Joins a 210 kg robot's elbow joint to its forearm and carries four motors. Datum: the elbow axis, at the arm's middle plane.
- Elbow reducer: face 112 mm to the near side; 284 mm spigot, sixteen M12 on a 304 mm circle.
- Elbow motor: on the same axis from the far side, face 30 mm to the near side; 114.3 mm spigot, four M12 on 200 mm.
- Forearm: axis 200 mm higher, face 168 mm ahead; 164 mm spigot, sixteen M12 on 216 mm.
- Three wrist motors, faces 45 mm ahead, pointing forward: one on the forearm axis, two 114 mm from it, 27° either side of upright. Each: 95 mm spigot, four M8 on 115 mm.
- Between them run two 158 mm gears, entering with the forearm, and two 78 mm pinions, in grease.
- End-stop buffer: M16, 200 mm from the elbow axis, on the reducer's side, 18° ahead of straight down.
- Harness bracket: on the case's top, 356 mm above the elbow axis; two M8 on the middle plane, 90 and 140 mm ahead.
- Loads: 12.25 kN m peak about the elbow; 4 kN m at the forearm's face, and about 11 kN m there at the elbow's peak.
- 400 a year.

This is a reducer seat and a gearbox at right angles, with closed rooms in both. Ductile iron cast round sand cores gives both in one stiff piece; a weldment would need many seams that hold grease. The casting is milled from four sides and drilled in a jig.

The elbow reducer and its motor sit back to back on a 31 mm wall. At peak torque each of the sixteen M12 bolts passes 12,250 / 0.152 / 16 = 5 kN, which friction under a tight bolt can hold. The same peak pulls the hardest-loaded forearm bolt with about 4 × 11,000 / 16 / 0.216 = 13 kN, well under a tight M12's clamping force.

The gear room is 172 mm across, 7 mm clear of the gears all round, and the gears enter through the 164 mm forearm bore. The wrist motors share one plate 24 mm thick. The middle motor's bore has the same H7 fit and 1 mm lead-in as the other two: in a plain bore its spigot could jam or sit off the axis. The pinions' pockets stop about 10 mm behind the forearm's bolt holes, so none of those holes opens into the grease. The case's crown follows the two upper pockets and leaves about 10 mm of iron over them.

A lug carries the buffer out to its radius.

CAD program (CadQuery, mm):

```python
"""Elbow housing."""

import math
import cadquery as cq

ELBOW_LIFT = 200
BUFFER_D = 50
STOCK = 3  # on cast faces that are machined
DRAFT = 1.5
LEAD = 1  # lead-in of seats and spigots
PITCH = {3: 0.5, 4: 0.7, 5: 0.8, 6: 1, 8: 1.25, 10: 1.5, 12: 1.75, 16: 2, 20: 2.5, 24: 3}
TAP_DRILL = {3: 2.5, 4: 3.3, 5: 4.2, 6: 5, 8: 6.8, 10: 8.5, 12: 10.2, 16: 14, 24: 21}
DOWEL = {6: 16, 10: 24}  # length of a diamond pin
WAYS = {"+X": (1, 0, 0), "-X": (-1, 0, 0), "+Y": (0, 1, 0), "-Y": (0, -1, 0), "+Z": (0, 0, 1), "-Z": (0, 0, -1)}
MIDDLE = ((0, 0),)


def on(way, x=0, y=0, z=0):
    """The plane through a point that faces this way."""
    return cq.Plane((x, y, z), (0, 1, 0) if "X" in way else (1, 0, 0), WAYS[way])


def polar(r, angle):
    return r * math.cos(math.radians(angle)), r * math.sin(math.radians(angle))


def ring(r, angles, start=0):
    """Spots on a circle: a number of evenly spaced ones, or those at the angles given."""
    angles = [360 * k / angles for k in range(angles)] if isinstance(angles, int) else angles
    return tuple(polar(r, start + a) for a in angles)


def grid(us, vs):
    return tuple((u, v) for u in us for v in vs)


def outline(plane, corners):
    """A closed wire on the plane through corners (u, v); a third number rounds that corner."""
    points, spans = [cq.Vector(*c[:2]) for c in corners], []
    for k, corner in enumerate(corners):
        p = points[k]
        if len(corner) < 3 or not corner[2]:
            spans.append((p, None, p))
            continue
        back, ahead = (points[k - 1] - p).normalized(), (points[(k + 1) % len(points)] - p).normalized()
        half = math.acos(back.dot(ahead)) / 2
        reach, depth = corner[2] / math.tan(half), corner[2] / math.sin(half) - corner[2]
        spans.append((p + back * reach, p + (back + ahead).normalized() * depth, p + ahead * reach))
    path = cq.Workplane(plane).moveTo(spans[0][0].x, spans[0][0].y)
    for (_, crown, end), following in zip(spans, spans[1:] + spans[:1]):
        if crown is not None:
            path = path.threePointArc((crown.x, crown.y), (end.x, end.y))
        if (following[0] - end).Length > 1e-6:
            path = path.lineTo(following[0].x, following[0].y)
    return path.close()


def box(u0, u1, v0, v1, r=0):
    return [(u0, v0, r), (u1, v0, r), (u1, v1, r), (u0, v1, r)]


def inset(corners, by):
    """The same outline with every side moved inward."""
    points = [cq.Vector(*c[:2]) for c in corners]
    hand = math.copysign(1, sum(a.cross(b).z for a, b in zip(points, points[1:] + points[:1])))
    moved = []
    for k, corner in enumerate(corners):
        a, b = (points[k] - points[k - 1]).normalized(), (points[(k + 1) % len(points)] - points[k]).normalized()
        p = points[k] + cq.Vector(-a.y - b.y, a.x + b.x) * (hand * by / (1 + a.dot(b)))
        r = corner[2] if len(corner) > 2 else 0
        moved.append((p.x, p.y, r and max(r - by * math.copysign(1, hand * a.cross(b).z), 1)))
    return moved


def spun(profile, plane, spots=MIDDLE):
    """Revolves a profile of (radius, height) about the plane's normal, at each of the spots."""
    body = outline("XZ", profile).revolve(360, (0, 0, 0), (0, 1, 0)).val()
    return cq.Workplane(plane).pushPoints(spots).eachpoint(lambda spot: body.moved(spot), True)


def slab(corners, plane, height):
    return outline(plane, corners).extrude(height)


def drafted(corners, plane, height, draft=DRAFT):
    """A block that narrows from the plane by its draft."""
    top = inset(corners, height * math.tan(math.radians(draft)))
    wires = [outline(plane, corners).val(), outline(plane, top).val().translate(plane.zDir * height)]
    return cq.Workplane(obj=cq.Solid.makeLoft(wires, True))


def seat(plane, d, depth=0, inner=0, fit=False, spots=MIDDLE, over=STOCK + 1):
    """A machined round: its floor lies on the plane, and it is so deep up to its mouth. A plain face has no depth.

    Nothing is left to cut inside the inner diameter; a fit is H7, with a lead-in; over is the rough metal above the mouth.
    """
    r, top = d / 2, depth + over
    wall = [(r, depth - LEAD), (r + LEAD, depth), (r + LEAD, top)] if fit else [(r, top)]
    return spun([(inner / 2, 0), (r, 0), *wall, (inner / 2, top)], plane, spots)


def flat(plane, half, r):
    """A machined square round a bore, with round corners."""
    return slab(box(-half, half, -half, half, r), plane, STOCK + 1)


def tapped(plane, spots, d, depth, through=False):
    """Tapped holes; d and depth are the thread's."""
    r, pilot = d / 2, TAP_DRILL[d] / 2
    if through:
        tip = [(r, -depth - 1), (0, -depth - 1)]
    else:
        drilled = depth + 3 * PITCH[d]
        tip = [(r, -depth), (pilot, -depth), (pilot, -drilled), (0, -drilled - 0.6 * pilot)]
    return spun([(0, 0.5), (r, 0.5), *tip], plane, spots)


def reamed(plane, spots, d, depth):
    r = d / 2
    return spun([(0, 0.5), (r, 0.5), (r, -depth), (0, -depth - 0.6 * r)], plane, spots)


def dowel(plane, spots, d):
    """A diamond pin clocks a flange that its spigot centres; half of the pin stands in each side"""
    return reamed(plane, spots, d, DOWEL[d] / 2 + 2)


def zeroing(plane):
    """A gauge with two pins fits a pair of these, one on each side of a joint, only at the axis's reference angle"""
    return reamed(plane, MIDDLE, 6, 7)


def flipped(corners):
    """The same spots or corners, seen from the other side of their plane."""
    return tuple((u, -v, *r) for u, v, *r in corners)


LARGE_MOTOR_BOLTS, SMALL_MOTOR_BOLTS = ring(100, 4, 45), ring(57.5, 4, 45)
LARGE_SPIGOT, SMALL_SPIGOT = 114.3, 95
J3_BUFFER = (200, 252)
ELBOW_R, ELBOW_FACE, J3_BORE, J3_FLOOR, J3_MOTOR_Y, ELBOW_FAR = 171, -112, 284, -61, -30, 85
CASE_FRONT, CASE_REAR, CASE_HALF, CASE_TOP, CASE_BORE, ROOT_R = -168, -45, 108, 356, 164, 123
WRIST_MODULE, WRIST_PINION_TEETH, WRIST_GEAR_TEETH, MOTOR_SPREAD = 2, 37, 77, 27
MOTOR_REACH = WRIST_MODULE * (WRIST_PINION_TEETH + WRIST_GEAR_TEETH) / 2
J4_MOTOR, J5_MOTOR = ring(MOTOR_REACH, (90 + MOTOR_SPREAD, 90 - MOTOR_SPREAD))
WRIST_MOTORS = (J4_MOTOR, J5_MOTOR, (0, 0))
J3_CASE_BOLTS, ROOT_BOLTS = ring(152, 16, 11.25), ring(108, 16, 11.25)
PAD_X = -196
MOTOR_HOUSE = [(PAD_X, 58, 8), (PAD_X, -128, 14), (-10, -166, 60), (140, -135, 70), (140, 138, 70), (-120, 138), (-168, 72)]
CROWN_SCREWS = grid((-140, -90), (0,))
PINION_ROOM = -128  # the pinions' pockets end here, well behind the root bolts' holes
ROOT_DOWEL, SIDE_BOSS = ring(108, (157.5,)), on("-Y", CASE_FRONT + 12, -CASE_HALF - 4, ELBOW_LIFT + 78)


def gear_case(way, x):
    return on(way, x, 0, ELBOW_LIFT)


ELBOW_WORK = {
    "J3 face": seat(on("-Y", y=ELBOW_FACE), 2 * ELBOW_R + 6, inner=J3_BORE - 12),
    "J3 bore": seat(on("-Y", y=J3_FLOOR - 2), J3_BORE, J3_FLOOR - 2 - ELBOW_FACE, J3_BORE - 12, fit=True, over=1),
    "buffer face": seat(on("-Y", y=ELBOW_FACE), BUFFER_D + 16, spots=(polar(*J3_BUFFER),)),
    "J3 motor face": flat(on("+Y", y=J3_MOTOR_Y), 93, 35),
    "J3 motor bore": seat(on("+Y", y=J3_MOTOR_Y - 6), LARGE_SPIGOT, 6, LARGE_SPIGOT - 12, fit=True, over=1),
    "root face": seat(gear_case("-X", CASE_FRONT), 2 * ROOT_R + 6, inner=CASE_BORE - 12),
    "root bore": seat(gear_case("-X", CASE_FRONT + 16), CASE_BORE, 16, CASE_BORE - 12, fit=True, over=1),
    "motor faces": seat(gear_case("+X", CASE_REAR), 140, inner=SMALL_SPIGOT - 12, spots=WRIST_MOTORS[:2]),
    "J6 motor face": flat(gear_case("+X", CASE_REAR), 54, 20),
    "J6 motor bore": seat(gear_case("+X", CASE_REAR - 6), SMALL_SPIGOT, 6, SMALL_SPIGOT - 12, fit=True, over=1),
    "motor bores": seat(gear_case("+X", CASE_REAR - 6), SMALL_SPIGOT, 6, SMALL_SPIGOT - 12, fit=True, spots=WRIST_MOTORS[:2], over=1),
    "J3 bolts": tapped(on("-Y", y=ELBOW_FACE), J3_CASE_BOLTS, 12, 23),
    "J3 motor bolts": tapped(on("+Y", y=J3_MOTOR_Y), LARGE_MOTOR_BOLTS, 12, 20),
    "root bolts": tapped(gear_case("-X", CASE_FRONT), ROOT_BOLTS, 12, 22),
    "motor bolts": tapped(gear_case("+X", CASE_REAR), tuple((y + u, z + v) for y, z in WRIST_MOTORS for u, v in SMALL_MOTOR_BOLTS), 8, 15),
    "buffer": tapped(on("-Y", y=ELBOW_FACE), (polar(*J3_BUFFER),), 16, 27),
    "J3 dowel": dowel(on("-Y", y=ELBOW_FACE), ring(152, (90,)), 10),
    "root dowel": dowel(gear_case("-X", CASE_FRONT), ROOT_DOWEL, 10),
    "zero": zeroing(on("+X", ELBOW_R, ELBOW_FACE + 9)),
    "side screw": tapped(SIDE_BOSS, MIDDLE, 8, 12),
    "accessory pad": tapped(on("-X", PAD_X), (*grid((40, 68), (-4, 24)), *grid((12, 42), (-48,))), 8, 14),
    "crown": tapped(on("+Z", z=CASE_TOP), CROWN_SCREWS, 8, 12),
    "J3 grease": tapped(on("+Y", y=J3_MOTOR_Y + STOCK), grid((-106, 106), (-40, 40)), 8, J3_MOTOR_Y + STOCK - J3_FLOOR, True),
    "gear grease": tapped(on("+Y", -125, CASE_HALF, ELBOW_LIFT + 30), MIDDLE, 8, 30, True),
    "gear vent": tapped(on("+Z", z=CASE_TOP), ((-82, J5_MOTOR[0]),), 8, 12, True),
}


def elbow_outer():
    front, rear = CASE_FRONT - STOCK, CASE_REAR + STOCK
    top = CASE_TOP - ELBOW_LIFT
    crown, motor_plate = ([(-CASE_HALF, 20), (CASE_HALF, 20), (CASE_HALF, top, r), (-CASE_HALF, top, r)] for r in (54, 16))
    lug = [(140, -48, 22), (J3_BUFFER[0] + 29, -24, 22), (J3_BUFFER[0] + 29, 24, 22), (140, 48, 22)]
    lug_plane = on("-Y", y=ELBOW_FACE + 56).rotated((0, 0, J3_BUFFER[1]))
    return (
        spun([(0, -4), (ELBOW_R - 3, -4, 6), (ELBOW_R - 3, 85), (ELBOW_R, 95), (ELBOW_R, STOCK - ELBOW_FACE), (0, STOCK - ELBOW_FACE)], on("-Y"))
        .cut(slab(box(CASE_REAR - 10, 200, 143, 200), on("-Y", y=20), 76))
        .union(drafted(flipped(MOTOR_HOUSE), on("+Y", y=-6), ELBOW_FAR + 6, 0.5).faces(">Y").edges().fillet(6))
        .union(spun([(0, front), (ROOT_R, front), (ROOT_R, front + 25, 4), (ROOT_R - 12, front + 35, 12), (ROOT_R - 14, rear, 6), (0, rear)], gear_case("+X", 0)))
        .union(slab(crown, gear_case("+X", front + 2), rear - front - 2))
        .union(slab(motor_plate, gear_case("+X", CASE_REAR - 24), 24 + STOCK))
        .union(slab([(-150, 60), (-150, 170), (-50, 225), (55, 150), (20, 60)], on("-Y", y=-56), 42))
        .union(slab(lug, lug_plane, 56 + STOCK))
        .union(spun([(0, -8), (12, -8), (11, 0), (0, 0)], SIDE_BOSS))
    )


def elbow_rooms():
    """The reducer's recess, the motor's pocket and the gear room."""
    return (
        spun([(0, J3_MOTOR_Y + 20), (LARGE_SPIGOT / 2 - STOCK, J3_MOTOR_Y + 20), (LARGE_SPIGOT / 2 - STOCK, J3_FLOOR), (J3_BORE / 2 - STOCK, J3_FLOOR), (J3_BORE / 2 - STOCK, ELBOW_FACE - 10), (0, ELBOW_FACE - 10)], on("+Y"))
        .union(drafted(box(-119, 119, -119, 104, 40), on("-Y", y=ELBOW_FAR + 10), ELBOW_FAR + 10 - J3_MOTOR_Y - STOCK).faces("<Y").edges().fillet(3))
        .union(spun([(0, CASE_FRONT - 12), (CASE_BORE / 2 - STOCK, CASE_FRONT - 12), (CASE_BORE / 2 - STOCK, CASE_FRONT + 14), (86, CASE_FRONT + 14), (86, CASE_REAR - 24, 6), (0, CASE_REAR - 24)], gear_case("+X", 0)))
        .union(spun([(0, PINION_ROOM), (SMALL_SPIGOT / 2 - STOCK, PINION_ROOM, 6), (SMALL_SPIGOT / 2 - STOCK, CASE_REAR + 12), (0, CASE_REAR + 12)], gear_case("+X", 0), WRIST_MOTORS))
    )


elbow = elbow_outer().cut(elbow_rooms())
for cutters in ELBOW_WORK.values():
    elbow = elbow.cut(cutters, clean=False)

result = elbow
```
